- Cools the pusher motor's controller on a survey drone, and closes the opening it sits in.
- Datum, mm: centre of the controller's flat back; x along the airflow.
- Controller back: 30 × 16, joined with heat-conducting tape; 12 W to shed in cruise, back no hotter than 90 °C.
- Fuselage pocket: 64.6 × 26.6. M2 threads at x ±19.5 on the centreline, in the pocket's floor.
- The outer skin, about 49 in radius, lies 2 above the pocket's floor along the middle. Beyond it, air passes at 20 m/s and up to 40 °C. Stand out no more than 10.
- Light rain and stone dust.
- One per aircraft, 60 a year.

Twelve watts through a small opening calls for a good conductor with fins in the outside air. I mill the sink from 6061-T6: a 64 × 26 mm plate, 9 mm high overall, and black anodised.

The base is 2 mm thick and ends flush with the fuselage skin along its middle. Six fins, 1.5 mm thick and 7 mm high, run along the airflow. With the channel floors and the fins' tops they give about 7,000 mm² of surface. At an assumed 50 W/m²K the rise is 12 / (50 × 0.007) = 34 K, so about 74 °C on a 40 °C day.

The middle channel is 5 mm wide because the M2 screw heads sit in it. The other four are 3 mm wide, which a 3 mm cutter can reach to full depth. All channels are open at both ends and don't hold water. The fins' ends are bevelled by 2 mm.

CAD program (OpenSCAD, mm):

```openscad
// Cruise heat sink.

$fn = 96;

eps = 0.01;

SIDES = [-1, 1];
SINK_BASE = 2;
SINK_PITCH = 39;

// its fins stand in the airflow, low on the starboard side
CRUISE_SIZE = [64, 26, 9];
CRUISE_CHANNELS = [[0, 5], [-5.5, 3], [5.5, 3], [-10, 3], [10, 3]];  // [y, width]
CRUISE_BEVEL = 2;

corner_r = 1;
hole_d = 2.4;

module rounded_rectangle(length, width, r) {
    offset(r = r)
        square([length - 2 * r, width - 2 * r], center = true);
}

// The controller lies on z = 0, the ribs point to +z.
module finned_plate(size, channels, bevel) {
    length = size[0];
    width = size[1];
    high = size[2];

    difference() {
        linear_extrude(high)
            rounded_rectangle(length, width, corner_r);

        // channels between the ribs
        for (c = channels)
            translate([-length / 2 - eps, c[0] - c[1] / 2, SINK_BASE])
                cube([length + 2 * eps, c[1], high]);

        // bevels on the upper ends of the ribs
        for (s = SIDES)
            translate([s * length / 2, 0, high])
                rotate([90, 0, 0])
                    linear_extrude(2 * width, center = true)
                        circle(r = bevel, $fn = 4);

        // screw holes
        for (s = SIDES)
            translate([s * SINK_PITCH / 2, 0, -eps])
                cylinder(d = hole_d, h = high + 2 * eps);
    }
}

finned_plate(CRUISE_SIZE, CRUISE_CHANNELS, CRUISE_BEVEL);
```
